- Job: carry charging current from a docking contact on a robot's rear wall to the wiring inside, and take the clamping force of the contact's screw.
- Outside end: a flat copper contact bears on it, held by an M5 countersunk screw along the post's axis.
- It passes through a plastic insulator, 10 mm thick under the contact, in a 10.2 mm hole. The plastic creeps, so it must carry none of the screw's force.
- Inside end: a ring terminal or washer 10 mm wide, a conical washer and an M5 nut. The wall's opening there is 28 mm high.
- Load: 3 kN from the screw, 10 A for hours.
- Rain reaches the outside; the joint is bedded in sealant.
- 240 a year.

The screw's force has to run through metal alone, so the post is a flanged bush slightly longer than the insulator is thick. Its 10 mm shank is 10.1 mm long, which leaves the flange 0.1 mm clear of the plastic.

A 5.5 mm bore passes the M5 screw. Between bore and shank there are 55 mm² of brass, far more than 10 A needs. The end under the copper is chamfered by 0.5 mm, which leaves 40 mm² of face: 3 kN gives 75 MPa, and free-cutting brass takes that.

The flange is 14 mm wide and 2 mm thick. It covers the 10.2 mm hole, holds the sealant in, and gives the terminal a full seat, with room to spare in the 28 mm opening.

It is turned from C360 bar, parted off and faced, since the length is the one size that matters. The brass stays bare, as the sealant keeps rain off it.

The part in CadQuery (millimetres):

```python
"""Contact post. Carries both the charging current and the screw's force through the carrier, so that no plastic lies in the clamped stack."""

import cadquery as cq

CLEAR = {2.5: 2.9, 3: 3.4, 4: 4.5, 5: 5.5, 6: 6.6, 8: 9}  # ISO 273 clearance holes
LEAD_IN = 0.5
CHARGE_T = 12
CONTACT_BED = 2
POST_D = 10
POST_FLANGE = (14, 2)
POST_PROUD = 0.1


(flange, t), c, end = POST_FLANGE, LEAD_IN, CHARGE_T - CONTACT_BED + POST_PROUD
post = (
    cq.Workplane("XY")
    .circle(POST_D / 2)
    .extrude(end)
    .edges("<Z")
    .chamfer(c)
    .faces(">Z")
    .workplane()
    .circle(flange / 2)
    .extrude(t)
    .faces(">Z")
    .workplane()
    .hole(CLEAR[5])
)

result = post
```
